The cables of a robot leave the top of its rear housing through a swivelling conduit fitting, and this part closes the rear of the top opening and holds that fitting, with its M32 × 1.5 thread 11 mm long and a 4 mm lock nut, 141 mm behind the shoulder axis. It lies in a recess 3 mm deep that narrows from 125 mm wide at x 100 to 95 mm at x 170 and, over its last 10 mm, runs out into the housing's rear slope, on four M4 threads at (110, ±53) and (160, ±42.5); ahead of x 100 a separate lid gives access to backup batteries and must open without disturbing the cables. Some of the cables carry 200 V, so the plate must be bonded to the earthed housing. The conduit tugs and twists as the arm moves, and 1,500 are needed a year.

Here the plate takes the conduit's tugging, so it is 3 mm thick, which also fills the recess; only the rear edge stands 2 to 3 mm proud, where the recess runs out, and is deburred. It is laser cut from 5052 sheet and painted, with no bends. The underside is masked round the four screw holes, where it meets bare metal on the housing, so that the plate is earthed.

The outline follows the recess with about 1 mm of play at the sides and rear. Its front edge is at x 100.4, just clear of the battery lid, so the lid lifts out while the conduit stays put.

The fitting's hole is 32.4 mm, a clearance for the M32 thread. Plate and lock nut together take 7 of the thread's 11 mm. Four 4.5 mm holes for the M4 screws stand at the corners, round the fitting on all sides, so a pull from any direction is shared.

CAD program (CadQuery, mm):

```python
"""Conduit plate."""

import math
import cadquery as cq

CLEAR = {3: 3.4, 4: 4.5, 5: 5.5, 6: 6.6, 8: 9}


def both(v):
    return -v, v


def mirrored(points):
    return [(x, side) for x, y in points for side in both(y)]


FLANK = 12
LID_R = 82
LID_SPLIT = 100
LID_END = 169
CONDUIT_SHEET = 3
CONDUIT_PLATE_SCREWS = mirrored([(110, 53), (160, 42.5)])
CONDUIT_X = 141
FITTING_THREAD = 32


def lean(height, angle):
    return height * math.tan(math.radians(angle))


def half_width(radius, x):
    return radius / math.cos(math.radians(FLANK)) - lean(x, FLANK)


front = LID_SPLIT + 0.4
front_half = half_width(LID_R - 1, front)
rear_half = half_width(LID_R - 1, LID_END)

result = (
    cq.Workplane("XY")
    .polyline([(front, -front_half), (LID_END, -rear_half), (LID_END, rear_half), (front, front_half)])
    .close()
    .extrude(CONDUIT_SHEET)
    .edges("|Z and >X")
    .fillet(5)
    .edges("|Z and <X")
    .fillet(1.5)
    .faces(">Z")
    .workplane(origin=(0, 0, 0))
    .pushPoints(CONDUIT_PLATE_SCREWS)
    .hole(CLEAR[4])
    .faces(">Z")
    .workplane(origin=(0, 0, 0))
    .pushPoints([(CONDUIT_X, 0)])
    .hole(FITTING_THREAD + 0.4)
)
```
